The web joins the two side bars of an H-shaped link that swings a rock hammer. Datum: the axis of the link's upper pin, on the link's centreline.

- The lower pin lies 580 mm away.
- Side bars: 25 × 100 mm, with inner faces 110 mm either side of the centreline.
- Each pin runs in bosses of 140 mm diameter. The lower boss is one piece across the link; the upper ones leave the middle 106 mm free.
- A cylinder's rod eye turns there on the upper pin, 100 mm wide and 80 mm in radius. Keep 10 mm clear beside it.
- An 8 mm strip will be welded along whatever edge faces the eye.
- The whole link carries up to 345 kN in compression and 175 kN in tension, with shocks.
- 40 a year.

Two bars alone would carry the load, but nothing would keep them from racking when the hammer is pushed sideways. A single plate on the link's middle plane turns them into a frame. It is cut from 20 mm S355, 220 mm wide to fill the space between the bars and 440 mm long between the bosses, and welded all round.

The rod eye needs a notch at the upper end. I cut it 144 mm wide, so that with the 8 mm strip in place 14 mm stays free on each side of the eye. Its end is a half circle that reaches 208 mm from the pin; a square end would put two corners in the loaded plate.

Beside the notch two tongues of 38 mm remain and run on to the upper bosses. There tongues and bars together have about 6,500 mm², so 345 kN gives 53 MPa.

The part in CadQuery (millimetres):

```python
"""Link web. x runs from the upper pin's axis toward the lower pin, y along the pins; the plate's underside is at z = 0, so both pins' axes lie at z = 10."""

import cadquery as cq

LINK_LENGTH = 580
WELD_GAP = 0.1
LINK_BOSS_D = 140
LINK_IN = 110
LINK_WEB_T = 20
NOTCH_X, NOTCH_R, NOTCH_RIM = 136, 64, (8, 70)  # the web's notch for the rod's eye, and the strip that lines it
LINK_START = LINK_BOSS_D / 2 + WELD_GAP

r = NOTCH_R + NOTCH_RIM[0] + WELD_GAP
notch = (
    cq.Workplane("XY")
    .moveTo(0, -r)
    .lineTo(NOTCH_X, -r)
    .threePointArc((NOTCH_X + r, 0), (NOTCH_X, r))
    .lineTo(0, r)
    .close()
    .extrude(LINK_WEB_T)
)
web = (
    cq.Workplane("XY")
    .center(LINK_LENGTH / 2, 0)
    .rect(LINK_LENGTH - 2 * LINK_START, 2 * LINK_IN)
    .extrude(LINK_WEB_T)
    .cut(notch)
)

result = web
```
